Closing piece at the top of a lifting mast, on which a mist head is built. The head weighs under 5 kg with its liquid, a hydrogen peroxide solution.

Positions are from the mast's axis, with x to the robot's left and y to the rear.
- Mast: 98 mm outside radius; it slides through a rubber lip. M5 threads 15 mm deep in its end, at 89 mm radius, 60, 180 and 300 degrees from the front. Three open lamp troughs run up its outside between them.
- Head's floor: flat plastic, 2.5 mm thick, lying on this part.
- Through that floor come four M4 studs at 75 mm radius, at 0, 90, 180 and 270 degrees; four M3 studs at (±55, ±37); and an M12 x 1.5 cable gland at (77, -21).
- Below: a lamp ballast of 0.34 kg on a bracket, held by two M4 screws from underneath at (±16, 60).
- Quantity: 200 a year.

Drips are the main worry, since lamps hang directly below a tank. I therefore make this a full disc of the mast's 98 mm radius. It roofs the three lamp troughs, and it still passes the rubber lip. Three stud threads pierce that roof, one above each trough: the M4 at the front, (0, -75), and the two M3 at the rear, (±55, 37). All eight studs must therefore be set in sealant, in the floor's holes as well as in the threads, or a leak in the head would drip onto the lamps and their live holders.

It is laser cut from 8 mm 6061 aluminium, then drilled and tapped. At that thickness the threads can be cut straight into the plate, which does away with loose nuts inside the mast. The M4 studs get 5.5 mm of thread after passing the plastic floor, and the bracket's screws can use 6 mm or more.

The floor must lie flat on top, so the three M5 screws into the mast are countersunk to 11.2 mm. Their edge stays 3.4 mm inside the disc's rim. M5 x 20 screws then reach 12 mm into the tube.

The part in OpenSCAD (millimetres):

```openscad
// Mast top.

$fn = 96;

CLEAR_5 = 5.5;
BAYS = [60, 180, 300];
GLAND_AT = [77, -21];
GLAND_THREAD = 12;
TRAY_POST_R = 75;
MAST_R = 98;
MAST_PLATE = 8;
MAST_PORT_R = 89;
MAST_PORT_SINK_R = 5.6;
HANGER_SCREWS = [[-16, 60], [16, 60]];
BOARD_EDGE = 5;
MIST_BOARD = [120, 84];
eps = 0.01;

function polar(bearing, r) = [r * sin(bearing), -r * cos(bearing)];

function circle_of(pcd, count, start = 0) =
    [for (k = [0 : count - 1]) polar(start + 360 * k / count, pcd / 2)];

// Four points on a rectangle.
function corners(x, y) = [for (i = [-1, 1], j = [-1, 1]) [i * x / 2, j * y / 2]];

function board_holes(size) = corners(size[0] - 2 * BOARD_EDGE, size[1] - 2 * BOARD_EDGE);

TRAY_POSTS = circle_of(2 * TRAY_POST_R, 4);
MAST_PORTS = [for (a = BAYS) polar(a, MAST_PORT_R)];

// Round holes in the plate's outline.
module circles(points, d) {
    for (p = points)
        translate(p) circle(d = d);
}

// Through hole with a 90 degree countersink, its mouth at z = 0.
module countersink_hole(r, sink_r, depth) {
    translate([0, 0, -depth - eps])
        cylinder(r = r, h = depth + 2 * eps);
    translate([0, 0, r - sink_r])
        cylinder(r1 = r, r2 = sink_r + eps, h = sink_r - r + eps);
}

module mast_top() {
    difference() {
        linear_extrude(MAST_PLATE)
            difference() {
                circle(MAST_R, $fn = 360);
                circles(concat(TRAY_POSTS, HANGER_SCREWS), 4);
                circles(board_holes(MIST_BOARD), 3);
                circles([GLAND_AT], GLAND_THREAD);
            }
        for (p = MAST_PORTS)
            translate([p[0], p[1], MAST_PLATE])
                countersink_hole(CLEAR_5 / 2, MAST_PORT_SINK_R, MAST_PLATE);
    }
}

mast_top();
```
